We need the small gear that sits on the waist motor of a robot arm and drives a larger wheel, 500 a year. The motor shaft is 12 mm in diameter and 17.5 mm long from its shoulder, with a 4 mm wide key whose top lies 7.6 mm from the axis and an M4 thread in its end. Measured from that shoulder, the wheel's teeth run from 5 to 17 mm. The wheel has 87 teeth of module 1, 20°, and the pair must turn the motor down by about 3.2 at a nominal 57 mm between centres, which tolerances can close by 0.15 mm. Peak torque is 5.6 N m and speed reaches 4,900 rpm, in grease. The gear enters with the motor through a 32 mm hole, and a reducer begins 26 mm above the shoulder.

Centres of 57 mm at module 1 need 114 teeth in all, so the pinion has 27 and the ratio is 3.22. Its 29 mm tip circle passes the 32 mm hole.

The peak load at the teeth is 5.6 / 0.0135 = 415 N. Over the 12 mm of shared face that bends a tooth to about 100 MPa, easy for 42CrMo4. The blank is turned from heat-treated bar, broached, hobbed, and ground in the bore; nitriding afterwards leaves the teeth true, where a quench would warp them.

The gear is 18 mm long, 0.5 mm more than the shaft, so a washer and an M4 screw in the shaft's end clamp it against the shoulder. It also overlaps the wheel at both ends. The keyway lies under a tooth and leaves about 4 mm of steel below the roots. Each tooth is 0.06 mm thin. With a wheel thinned alike, the pair has 0.12 mm of play, and centres 0.15 mm too close use up 0.11.

CAD program (CadQuery, mm):

```python
"""Waist pinion."""

import math
import cadquery as cq


def polar(r, angle):
    return r * math.cos(math.radians(angle)), r * math.sin(math.radians(angle))


LEAD_IN = 0.5
SHAFT_D = 12
KEY = 4
KEYWAY = {3: 1.4, 4: 1.8}
MODULE = 1
BACKLASH = 0.06  # of each gear: a pair still runs free with its centres 0.16 too close
WAIST_PINION = 27
WAIST_PINION_T = 18


def spur(body, teeth, height):
    """Trims a blank to teeth of 20 degrees, the first on +x. The flanks are drawn as arcs, within 0.03 of the involutes that the hob cuts, so the play is that of the hobbed teeth."""
    pitch = MODULE * teeth / 2
    base, root, tip = pitch * math.cos(math.radians(20)), pitch - 1.25 * MODULE, pitch + 1.1 * MODULE

    def half(r):
        a = math.acos(min(base / r, 1))
        return math.degrees((math.pi * MODULE / 2 - BACKLASH) / (2 * pitch) + math.tan(math.radians(20)) - math.radians(20) - math.tan(a) + a)

    radii = (root, pitch - 0.2 * MODULE, tip)
    flanks = [[polar(r, a + way * half(r)) for r in radii] for a, way in ((0, 1), (360 / teeth, -1))]
    space = (
        cq.Workplane("XY")
        .moveTo(*flanks[0][0])
        .threePointArc(flanks[0][1], flanks[0][2])
        .lineTo(*flanks[1][2])
        .threePointArc(flanks[1][1], flanks[1][0])
        .close()
        .extrude(height)
        .val()
    )
    spaces = cq.Workplane("XY").polarArray(0, 0, 360, teeth).eachpoint(lambda loc: space.moved(loc))
    return body.cut(spaces)


def keyway(body, d, key, height):
    """A hub's keyway, on +x of its bore."""
    return body.cut(cq.Workplane("XY").box(d / 2 + KEYWAY[key], key, height, centered=(False, True, False)))


blank = (
    cq.Workplane("XY")
    .circle(MODULE * (WAIST_PINION + 2) / 2)
    .circle(SHAFT_D / 2)
    .extrude(WAIST_PINION_T)
    .edges("%CIRCLE")
    .chamfer(LEAD_IN)
)

result = spur(keyway(blank, SHAFT_D, KEY, WAIST_PINION_T), WAIST_PINION, WAIST_PINION_T)
```
